Sun heats the steel roof of an air-conditioned outdoor cabinet. This part insulates it from below.

Datum: the middle of the opening in the body's top; x sideways, y rearward.

- The roof is lowered onto the body with the part already stuck to its ceiling. The part must pass the opening, 1,592 x 812 mm, with at least 1.5 mm to spare on each side.
- A steel hanger is welded under the ceiling. It covers x = ±450 and y = -187 to -123, and must stay free for screws from below.
- Upright mounting plates end 25 mm below the ceiling, and run on beyond the hanger at both sides.
- The part may pass no more than 2 W/m²K.
- Moist air must not soak its lower face.
- Temperature: up to 40 °C below, and well above that at the roof.
- 200 a year.

The mounting plates leave 25 mm, and the heat limit sets the least thickness. Foam of about 0.035 W/mK passes 0.035 / 0.020 = 1.75 W/m²K at 20 mm, which meets the limit and clears the plates by 5 mm. At 15 mm it would pass 2.3 W/m²K.

The sheet is 1,586 x 808 mm. That leaves 3 mm at each end and 2 mm at front and back when the roof comes down. A window of 902 x 66 mm goes round the hanger with 1 mm to spare on every side, so little bare steel shows.

The foam has a foil face, which turns downward and keeps moisture out. It is contour cut in one piece: two pieces would be easier to handle but would add a joint where warm air reaches the steel.

The model, in OpenSCAD:

```openscad
// Ceiling lining.

$fn = 96;

LINING = 20;
RECESS_X = 795;
TOP_WINDOW_Y = [60, 872];
MOUNT_Y = 275;
MOUNT_FLANGE = 40;
MOUNT_SCREW_Y = MOUNT_Y + MOUNT_FLANGE / 2;
HANGER = [900, 32];  // steadies the heads of the mounting plates

module lining() {
    linear_extrude(LINING)
        difference() {
            square([2 * RECESS_X - 4, TOP_WINDOW_Y[1] - TOP_WINDOW_Y[0] - 4], center = true);
            translate([0, MOUNT_SCREW_Y + (HANGER[1] - TOP_WINDOW_Y[0] - TOP_WINDOW_Y[1]) / 2])
                square([HANGER[0] + 2, 2 * HANGER[1] + 2], center = true);
        }
}

lining();
```
